- Covers the cable-side head of a 400 V fan motor's fixed winding; class B.
- Depths run from the winding's insulated end face toward the flange; angles from the cable exit, clockwise seen from the flange.
- Head: 16 to 30.8 mm radius, 12 mm deep. A collar 31.8 mm across, 13 mm long, locates the part.
- Six lead joints, 3.8 x 15 mm, lie on the head, square to the 90° line, in two layers of three: 17.6 to 29.2 mm out along it, from 9 mm on its 0° side to 6 mm on the other, up to 19.7 mm deep.
- Their leads pass 132° at 20.5 mm radius and need holding.
- At 0° a rubber heel, 28.5 to 35 mm out and 16.5 mm deep, needs holding down.
- Flange floor: 21.5 mm deep. Posts 8.2 mm across at 45° and 135° on a 58 mm circle start at 15.8 mm; screw heads elsewhere at 13.5 mm.
- A 67 mm bore turns around it.
- 50,000 a year.

Screw heads limit the depth to 13.5 mm, but the lead joints need 19.7 mm. So the part is a shallow cup, 13 mm deep, with a deeper hood only over the joints.

It is moulded in flame-retardant, glass-filled PBT with 1 mm walls and gets glued to the insulation. The mouth is 65 mm across, 1 mm clear of the turning bore all round. The 32 mm bore fits over the collar.

The hood is 20.9 mm deep outside and 19.9 mm inside, so it clears the joints by 0.2 mm and the flange floor by 0.6 mm. It fits between the two posts, and one end is open for the leads.

A fork with a 3.6 mm gap at 132° holds the leads in front of that opening. At 0° a rib reaches 16.8 mm deep and presses 0.3 mm into the rubber heel. Fork, rib and hood all point the way the mould opens.

CAD program (FreeCAD, mm):

```python
"""Front cover. A cup with a hood over the lead joints, a fork for the leads and a rib that holds the cable sleeve down. 
z is the brief's depth and the cable exit lies on +x; the brief's angles run from there toward -y.
STACK_Z, HEAD_Z, COVER_Z and ROOF_Z count the other way, from the flange's mounting face at a depth of 25 mm."""

import FreeCAD as App
import Part
from FreeCAD import Vector
from math import radians, sin, tan

DRAFT = 4
RIM_R = 44.5
NOTCH_W = 10
NOTCH_DEPTH = 4.5
ROOF_Z = NOTCH_DEPTH + 2  # back of the cable channel
STACK_Z = 26
SKIN = 1
SPOOL_R = 16
COVER_R = 32.5
HEAD_H = 12
HEAD_Z = STACK_Z - SKIN - HEAD_H
COVER_Z = HEAD_Z - SKIN
HOOD_H, HOOD_X = 7.9, (-7, 14.5)  # room for the lead joints, between two mounting posts
FORK_R, FORK_ANGLE, FORK_GAP, FORK_L, RIB = 20.5, 132, 3.6, 4, 1.4  # holds the leads before the hood
LAP = 2
SQUEEZE = 0.3
HEEL_X = 28.5


def outline(corners):
    """Closed wire round corners given as (point, radius), with radius 0 for a sharp one."""
    bends = []
    for i, (point, radius) in enumerate(corners):
        if not radius:
            bends.append([point])
            continue
        back = (corners[i - 1][0] - point).normalize()
        ahead = (corners[(i + 1) % len(corners)][0] - point).normalize()
        half = back.getAngle(ahead) / 2
        reach = radius / tan(half)
        middle = point + (back + ahead).normalize() * (radius / sin(half) - radius)
        bends.append([point + back * reach, middle, point + ahead * reach])
    edges = []
    for i, bend in enumerate(bends):
        edges.append(Part.LineSegment(bends[i - 1][-1], bend[0]).toShape())
        if len(bend) == 3:
            edges.append(Part.Arc(*bend).toShape())
    return Part.Wire(edges)


def profile(*corners):
    """Half section to revolve about z: corners are (r, z), or (r, z, radius) if rounded."""
    return Part.Face(outline([(Vector(corner[0], 0, corner[1]), corner[2] if len(corner) == 3 else 0)
                              for corner in corners]))


def revolved(face):
    return face.revolve(Vector(0, 0, 0), Vector(0, 0, 1), 360)


def cover_r(z):
    return COVER_R - z * tan(radians(0.75))


def cup():
    """Half section of a cover over a winding head, with its mouth on z = 0."""
    top = HEAD_H + SKIN
    return profile((COVER_R, 0), (cover_r(top), top, 0.9), (SPOOL_R, top), (SPOOL_R, HEAD_H),
                   (cover_r(HEAD_H) - SKIN, HEAD_H, 0.5), (COVER_R - SKIN, 0))


def hood(inset):
    """A length of a deeper cup, open at the end where the leads come in."""
    top, (mouth, end), inner = HEAD_H + HOOD_H + SKIN - inset, HOOD_X, SPOOL_R + 0.2 + inset
    foot, lean = HEAD_H - inset, HEAD_H * tan(radians(DRAFT))
    blister = revolved(profile((inner, foot), (cover_r(foot) - inset, foot),
                               (cover_r(top) - inset, top, SKIN + 0.5 - inset),
                               (inner + 0.15, top, SKIN + 0.5 - inset)))
    length = Part.Face(Part.makePolygon([
        Vector(mouth - lean, 0, 0), Vector(end - inset + lean, 0, 0),
        Vector(end - inset - lean, 0, 2 * HEAD_H), Vector(mouth + lean, 0, 2 * HEAD_H),
        Vector(mouth - lean, 0, 0)]))
    return blister.common(length.extrude(Vector(0, -RIM_R, 0)))


def rib(x, length, height):
    """Upright rib on the top of the cup, centred on (x, 0), with rounded corners and 1 degree of draft."""
    wires = []
    for z in (0, height):
        inset = z * tan(radians(1))
        a, b = RIB / 2 - inset, length / 2 - inset
        wires.append(outline([(Vector(x + i * a, j * b, top + z), 0.5 - inset)
                              for i, j in ((-1, -1), (1, -1), (1, 1), (-1, 1))]))
    return Part.makeLoft(wires, True, True)


top = HEAD_H + SKIN
cover = revolved(cup())
cover = cover.fuse(hood(0)).removeSplitter()
cover = cover.cut(hood(SKIN))
fork = [rib(FORK_R + side * (FORK_GAP + RIB) / 2, FORK_L, HOOD_H - 1)
        .rotated(Vector(0, 0, 0), Vector(0, 0, 1), -FORK_ANGLE) for side in (-1, 1)]
heel = rib(HEEL_X + RIB, NOTCH_W, COVER_Z - ROOF_Z - LAP + SQUEEZE)

result = cover.multiFuse(fork + [heel]).removeSplitter()
Part.show(result)
```
